- Job: close the gear room in a sewer crawler's flank and hold the outer ends of its shafts.
- Datum: middle axle on the flank's face; u forward, v up, w outward.
- Three 15 mm axles at u −80, 0, 80. Each has a 32 × 9 mm bearing starting at w 5.5 and needs 0.2 end float, and a 26 × 7 mm shaft seal outside it.
- Two 10 mm idler pins at u ±40 end at w 8.5; the gears' hubs turn up to w 2.9.
- M4 threads in the flank at (±20, ±25), (±60, ±25) and (±112, 0). A cord seal lies in the flank.
- Tubes with 40 mm sockets, 18 deep, plug over the front and rear axles and seal there. They are 48 across and must seat squarely.
- The flank ends at v −30.
- Load: 0.9 kN on each idler pin. 10 m of water, sand.
- 300 a year.

Five shafts must line up with seats in the hull, so all seats are bored from the inner face in one set-up. The cover is milled from 6061, tumbled and hard-anodised.

Most of it only keeps water out and is 3 mm thick. A rib 26 mm wide and 6 mm thick joins the shafts, with 48 mm pads on which the tubes seat. Three bosses of 39.95 mm stand 23.5 mm from the inner face, and the front and rear ones enter the tubes' sockets. Inside each, a 32.02 mm bore takes the bearing by hand, with 0.2 mm of float, and a 26 mm bore takes the seal.

The idler pins enter blind holes of 10.06 mm, so they need no seals. At 0.9 kN over about 5 mm of pin the pressure is 18 MPa. Small bosses outside leave 2 mm of metal over each hole.

CAD program (CadQuery, mm):

```python
"""Side cover."""

import cadquery as cq

BOTH = (-1, 1)
CLEARANCE = {2: 2.4, 2.5: 2.9, 3: 3.4, 4: 4.5, 5: 5.5, 6: 6.6, 8: 9}  # ISO 273
BEARINGS = {6001: (12, 28, 8), 6002: (15, 32, 9), 6004: (20, 42, 12), 6802: (15, 24, 5), 6803: (17, 26, 5), 6804: (20, 32, 7), 6902: (15, 28, 7), 6903: (17, 30, 7)}  # ISO 15
LEAD_IN = 0.5
SLIP = 0.05
END_FLOAT, PIN_PLAY = 0.2, 0.06  # of a shaft between two bearings, of an idler's pin in its cover
SLIDING = {d: d + 0.02 for d in (28, 32)}  # H7, so that covers come off by hand
MODULE = 2
TEETH = 20
GEAR_STEP = MODULE * TEETH
TRAIN = [k * GEAR_STEP for k in range(-2, 3)]
AXLES, IDLERS = [(u, 0) for u in TRAIN[::2]], [(u, 0) for u in TRAIN[1::2]]
WAIST = 25
WAIST_SCREWS = [(u + GEAR_STEP / 2, s * WAIST) for u in TRAIN[:-1] for s in BOTH]
GEAR_W = 12
IDLER_PIN, NEEDLE_CUP, BODY_CUP_W = 10, 14, 10
AXLE_Y = TRAIN[-1]
BODY_X = 47
BODY_LOW = -30
GALLERY_X = 39
SIDE_COVER_T, SIDE_PAD, SIDE_BOSS_D, SIDE_BOSS_H = 3, 6, 40, 23.5
SIDE_SCREWS = WAIST_SCREWS + [(-112, 0), (112, 0)]
AXLE_GEAR_X = GALLERY_X + 0.5
AXLE_BEARING_X = AXLE_GEAR_X + GEAR_W + 1
AXLE_SEAL_X = 69
BOSS_D = 48


def bore(places, *steps, lead=0, start=0):
    """Stepped holes, (diameter, depth) from the mouth inward."""
    outline, depth = [(0, 0), (steps[0][0] / 2 + lead, 0)], lead
    for k, (d, end) in enumerate(steps):
        if k or lead:
            outline.append((d / 2, depth))
        outline.append((d / 2, end))
        depth = end
    outline.append((0, depth))
    tool = cq.Workplane("XZ").polyline(outline).close().revolve(360, (0, 0), (0, 1)).val()
    return (
        cq.Workplane("XY", origin=(0, 0, start))
        .pushPoints(places)
        .eachpoint(lambda loc: tool.moved(loc))
    )


def seat(number, sunk=0):
    """The step that takes a ball bearing."""
    return SLIDING[BEARINGS[number][1]], BEARINGS[number][2] + sunk


hub = AXLE_GEAR_X + BODY_CUP_W + 0.5 - BODY_X

plate = (
    cq.Workplane("XY")
    .rect(238, -2 * BODY_LOW)
    .extrude(SIDE_COVER_T)
    .edges("|Z")
    .fillet(12)
)
rib = (
    cq.Workplane("XY")
    .rect(2 * AXLE_Y, 26)
    .extrude(SIDE_PAD)
    .pushPoints(AXLES)
    .circle(BOSS_D / 2)
    .extrude(SIDE_PAD)
    .edges("|Z")
    .filter(lambda e: abs(e.Center().y) > 1)
    .fillet(6.5)
)
axle_bosses = (
    cq.Workplane("XY")
    .pushPoints(AXLES)
    .circle((SIDE_BOSS_D - SLIP) / 2)
    .extrude(SIDE_BOSS_H)
    .faces(">Z")
    .edges()
    .chamfer(1)
)
idler_bosses = cq.Workplane("XY").pushPoints(IDLERS).circle(9).extrude(SIDE_PAD + 5)

cover = (
    plate.union(rib)
    .union(axle_bosses)
    .union(idler_bosses)
    .cut(bore(AXLES, seat(6002, AXLE_BEARING_X - BODY_X + END_FLOAT), (26, AXLE_SEAL_X - BODY_X), (18, SIDE_BOSS_H), lead=LEAD_IN))
    .cut(bore(IDLERS, (NEEDLE_CUP + 7, hub)))
    .cut(bore(IDLERS, (IDLER_PIN + PIN_PLAY, 6), lead=LEAD_IN, start=hub))
    .cut(bore(SIDE_SCREWS, (CLEARANCE[4], SIDE_COVER_T)))
)

result = cover
```
